An uncrewed aircraft's fore body needs a floor for its electrical units and steering servo. Sizes are in mm: x from the centre line, y aft from the nose tip, z from the ground.

- It is bonded between frames at y 720 and 1,246. Each has slots 40.35 wide and 6.35 high at x ±110 and ±220, centred at z 397.
- The body's skin is 313 from the centre at this height.
- A channel 70 wide runs up the front frame back to y 762. A 30 diameter leg stands at 0, 768.
- Screw pairs (x, y ± half pitch): 150, 900 ± 34; 150, 1,080 ± 51; -150, 1,060 ± 62; 150, 1,195 ± 28; 282, 905 ± 28; 282, 990 ± 28; 291, 1,070 ± 24; 291, 1,145 ± 24.
- Servo: case x 55 to 115, y 753 to 783; screws at x 50.5 and 119.5, y 759 and 777; pull 250 N.
- A battery 44 wide is strapped down at 0, 1,110.
- Units weigh 2 kg in all, at 3.8 g.
- The channel and the front frame lead the leg's landing moment into the tray and into a deck at z 761. The leg then bears 2,000 N upward at y 798 and, at 0.8 of that, 1,600 N aft at z 102.
- 24 a year.

The units' load is light, 2 x 9.81 x 3.8 = 75 N, but there are many fixing points. The leg's is larger: about the deck, (1,600 x 659 + 2,000 x 78) / 364 = 3,330 N press on the tray's front edge. That is 3.6 MPa on its narrowest section, 153 x 6, and birch plywood crushes above 20. But the tray's sides are free, so it can buckle over the whole 526 between the frames, which can't be relied on to keep its ends from turning. With some 290 of its width left between the windows, it does so at π² x 8,000 x 290 x 6³ / 12 / 526² = 1,500 N: as drawn, it misses this need. Two spruce battens, 15 wide and 18 deep, must be bonded under it from frame to frame, at x -67 and 131, clear of the leg, the servo and the screws. Alone they bear π² x 10,000 x 2 x 15 x 18³ / 12 / 526² = 5,200 N. Birch plywood holds tapping screws directly and bonds well to the frames. At 6 mm it fits their slots. Laser cutting makes the outline, tabs and openings in one pass; the twenty 2.2 mm pilots are narrower than the sheet and are drilled in a jig.

- Tabs 40 wide and 4 deep locate the tray in both frames while the glue sets.
- It is 610 wide with straight sides, about 8 mm clear of the skin, so it needs no fitting to the curve.
- An open notch 72 wide lets the channel through with 1 mm a side, and runs back to y 792, 9 mm behind the leg.
- The servo drops into a window 0.3 mm larger all round.
- Two slots 8 x 28 take the battery's strap.
- Rounded windows between the units save weight and leave wood round every screw.

CAD program (build123d, mm):

```python
"""Front tray. z = 0 is its underside, 394 above the ground."""

from build123d import *

PLY = 6
FRAME = 9
TAB_DEPTH = 4
TAB_WIDTH = 40
PILOT = 2.2
BODY_FRONT = 711
BAY_FRONT = 1790
MID_FRAME = (BODY_FRONT + BAY_FRONT - FRAME) / 2  # front face
FORE_BAYS = ((BODY_FRONT + FRAME, MID_FRAME), (MID_FRAME + FRAME, BAY_FRONT - FRAME))
TRAY_HALF = 305
TRAY_TABS = (110, 220)
LINK = 100
SERVO = (20, 40.4)
SERVO_AXIS = 10.1
STRUT_Y = 768
STEERING_SERVO = (30, 60)
STEERING_AXIS = 15
STEERING_HOLES = [(x, STEERING_SERVO[1] / 2 - STEERING_AXIS + y) for x in (-9, 9) for y in (-34.5, 34.5)]
UNITS = {"Contactor": ((150, 900), (56, 56, 58)), "Main fuse": ((150, 1080), (36, 90, 30)), "Converter": ((-150, 1060), (76, 112, 32)),
         "Power monitor": ((150, 1195), (40, 44, 30)), "Charge socket": ((282, 905), (40, 44, 54)), "Safety socket": ((282, 990), (40, 44, 54)),
         "Master switch": ((291, 1070), (38, 36, 50)), "Backup switch": ((291, 1145), (38, 36, 50)),
         "Radio": ((-160, 1650), (56, 84, 20)), "Stepper driver": ((40, 1680), (56, 86, 22))}
BACKUP, BACKUP_AT = (44, 136, 30), (0, 1110)


def both(points):
    """The points and their mirror images in x."""
    return [(way * p[0], *p[1:]) for p in points for way in (1, -1)]


def window(x0, x1, y0, y1, radius=0):
    with BuildSketch() as sketch:
        with Locations(((x0 + x1) / 2, (y0 + y1) / 2)):
            RectangleRounded(abs(x1 - x0), y1 - y0, radius) if radius else Rectangle(abs(x1 - x0), y1 - y0)
    return sketch.sketch


def plate(outline, cuts, holes, thick):
    """A flat piece on z = 0: its outline, less the cuts and the round holes {diameter: places}."""
    with BuildPart() as piece:
        with BuildSketch():
            add(outline)
            for cut in cuts:
                add(cut, mode=Mode.SUBTRACT)
            for d, places in holes.items():
                with Locations(*places):
                    Circle(d / 2, mode=Mode.SUBTRACT)
        extrude(amount=thick)
    return piece.part


def tabbed(half, front, rear, tabs, front_tabs=True):
    with BuildSketch() as sketch:
        add(window(-half, half, front, rear, 0))
        for x, _ in both([(x, 0) for x in tabs]):
            add(window(x - TAB_WIDTH / 2, x + TAB_WIDTH / 2, front - TAB_DEPTH * front_tabs, rear + TAB_DEPTH))
    return sketch.sketch


def unit_screws(name):
    (x, y), (_, long, _) = UNITS[name]
    return [(x, y + way * (long / 2 + 6)) for way in (1, -1)]


def servo_window(size=SERVO, axis=SERVO_AXIS):
    return window(-size[0] / 2 - 0.3, size[0] / 2 + 0.3, -axis - 0.3, size[1] - axis + 0.3)


def strap_slots(x, wide, stations):
    return [window(x + way * (wide / 2 - 1), x + way * (wide / 2 + 7), y - 14, y + 14, 2) for way in (1, -1) for y in stations]


STEERING_PLAN = Pos(LINK, STRUT_Y) * Rot(0, 0, 90)

cuts = [window(-36, 36, BODY_FRONT, STRUT_Y + 24, 4), STEERING_PLAN * servo_window(STEERING_SERVO, STEERING_AXIS), window(-275, -80, 750, 960, 25), window(150, 275, 750, 835, 25),
        window(-55, 105, 830, 1005, 25), window(190, 255, 1040, 1215, 25), window(-275, -205, 985, 1215, 25), window(195, 250, 860, 1015, 25), window(55, 115, 1030, 1215, 25),
        window(-180, -55, 1150, 1215, 25), window(-100, -55, 1030, 1125, 20), *strap_slots(BACKUP_AT[0], BACKUP[0], [BACKUP_AT[1]])]
pilots = [(STEERING_PLAN * Pos(*p)).position for p in STEERING_HOLES] + [p for name in UNITS if UNITS[name][0][1] < MID_FRAME for p in unit_screws(name)]

result = plate(tabbed(TRAY_HALF, *FORE_BAYS[0], TRAY_TABS), cuts, {PILOT: pilots}, PLY)
```
